Between the two stages of a planetary gearbox, this gear takes the torque from the first stage's carrier and drives three planets.

Count z from the carrier's front face. The carrier is 3.3 mm thick with a 9 mm bore through its centre, and the tip of the motor's pinion stands at z = −3.4. On the carrier's face lies a loose washer, 0.3 mm thick with a 12.6 mm hole, which has to go on over this gear. The planets run at z 0.4 to 7.4 on a 10.8 mm radius: 27 teeth, module 0.4, 20°, profile shift −0.5. The output carrier's face is at z = 7.5.

Gear and carrier float together on the teeth, so little play is needed here. Worst torque is 3.75 N m. We make 20,000 gearboxes a year, greased for life.

With planets of 27 teeth at 10.8 mm, the sun also has 27: 2 × 10.8 / 0.4 − 27. Its shift is +0.5, against the planets' −0.5, which makes the tip 12 mm, so the washer's 12.6 mm hole passes over it.

Each planet takes 3,750 / (5.4 × 3) = 231 N, so the gear is 16MnCr5, turned, hobbed and case-hardened. As it floats, its teeth are thinned by only 0.012 mm. They are 7.3 mm long, which stops 0.2 mm short of the output carrier, and both ends have a 0.2 mm lead-in for assembly.

A stub 3 mm long goes into the carrier. It is knurled to 9.08 mm, 0.08 mm over the bore, and carries the torque without a key: 3,750 / 4.5 = 833 N round its edge, over 85 mm², is 10 MPa. The tooth roots, at 10.2 mm, are wider than the stub, so the gear has a shoulder to press against.

CAD program (CadQuery, mm):

```python
"""Second sun. Here z = 0 is the stub's free end, 3 mm behind the carrier's front face."""

from math import acos, cos, degrees, pi, radians, sin, tan
import cadquery as cq

KNURL = 0.08  # knurled seats
SMALL_EDGE = 0.2
MODULE, PRESSURE_ANGLE, SHIFT = 0.4, 20, 0.5
BACKLASH = 0.012  # off the teeth of the planets and the floating second sun
SUN2 = 27
WIDTH2 = 7
STUB_D = 9
STUB_L = 3
WASHER_T = 0.3
SUN_L = STUB_L + WASHER_T + WIDTH2


def polar(r, angle):
    return r * cos(radians(angle)), r * sin(radians(angle))


def tip_d(teeth, shift):
    return MODULE * (teeth + 2 + 2 * shift)


def involute_teeth(teeth, shift, root_r, tip_r, thinning):
    """Outline of a spur gear with a tooth on +x."""
    base_r = MODULE * teeth / 2 * cos(radians(PRESSURE_ANGLE))
    thickness = MODULE * (pi / 2 + 2 * shift * tan(radians(PRESSURE_ANGLE))) - thinning

    def half_angle(r):
        a, b = radians(PRESSURE_ANGLE), acos(min(1, base_r / r))
        return degrees(thickness / (MODULE * teeth) + tan(a) - a - tan(b) + b)

    mid_r = root_r + (tip_r - root_r) * 0.4
    foot, middle, top = half_angle(root_r), half_angle(mid_r), half_angle(tip_r)
    pitch = 360 / teeth
    outline = cq.Workplane("XY").moveTo(*polar(root_r, -foot))
    for i in range(teeth):
        at = i * pitch
        outline = (
            outline
            .threePointArc(polar(mid_r, at - middle), polar(tip_r, at - top))
            .threePointArc(polar(tip_r, at), polar(tip_r, at + top))
            .threePointArc(polar(mid_r, at + middle), polar(root_r, at + foot))
            .threePointArc(polar(root_r, at + pitch / 2), polar(root_r, at + pitch - foot))
        )
    return outline.close()


def spur(teeth, shift, width, thinning=BACKLASH):
    """A gear on z = 0, with a lead-in at both ends of its teeth."""
    tip_r = tip_d(teeth, shift) / 2
    blank = cq.Workplane("XY").circle(tip_r).extrude(width).edges("%CIRCLE").chamfer(SMALL_EDGE)
    toothed = involute_teeth(teeth, shift, tip_r - 2.25 * MODULE, tip_r, thinning).extrude(width)
    return blank.intersect(toothed)


result = (
    cq.Workplane("XY")
    .circle((STUB_D + KNURL) / 2)  # knurled
    .extrude(STUB_L)
    .faces("<Z")
    .edges()
    .chamfer(SMALL_EDGE)
    .union(spur(SUN2, SHIFT, SUN_L - STUB_L).translate((0, 0, STUB_L)))
)
```
